When the door of a mains box is open, fingers must not reach a 208 V terminal block from the front, yet an electrician has to see its connections. The block is 70 mm wide and 83 mm high and stands 70 mm off the mounting plate. Its three conductors lie at −23, 0 and 23 mm across, measured from its centre. Two nylon posts, 85 mm tall, stand on the plate at (−24, −51) and (56, 49) mm from that centre. Each ends in a split 4.4 mm peg whose barb snaps behind a 3 mm sheet. One is fitted per machine, 40 a year.

It has to be clear and insulating, so I cut it from 3 mm cast acrylic, the thickness that the posts' barbs grip. Laser cutting leaves smooth edges and needs no tooling.

The sheet is 96 × 116 mm with 3 mm corner radii. It stands 15 mm in front of the block and overlaps it above and below, where the wires enter. On the left it ends 3 mm short of the housing's edge, but still 9 mm beyond the nearest conductor. On the right it runs on past the block to reach the second post.

Two 4.5 mm holes on a diagonal take the pegs. Two points stop the sheet from turning. Each hole is 8 mm from both edges, which leaves almost 6 mm of acrylic round it, because this material cracks easily from holes close to an edge when a barb is pushed through.

The part in OpenSCAD (millimetres):

```openscad
// Middle shield.

$fn = 96;

eps = 0.01;

SEAM = 0.5;
SHIELD = [96, 116];  // size
SHIELD_T = 3;
SHIELD_INSET = 8;
SHIELD_PEG = 4;
CORNER_R = 3;

// From the shield's middle; both stand clear of the devices.
peg = SHIELD / 2 - [SHIELD_INSET, SHIELD_INSET];
shield_pegs = [-peg, peg];

module rounded_rectangle(size, r) {
    offset(r = r)
        square(size - 2 * [r, r], center = true);
}

difference() {
    linear_extrude(height = SHIELD_T)
        rounded_rectangle(SHIELD, CORNER_R);

    for (p = shield_pegs)
        translate([p[0], p[1], -eps])
            cylinder(d = SHIELD_PEG + SEAM, h = SHIELD_T + 2 * eps);
}
```
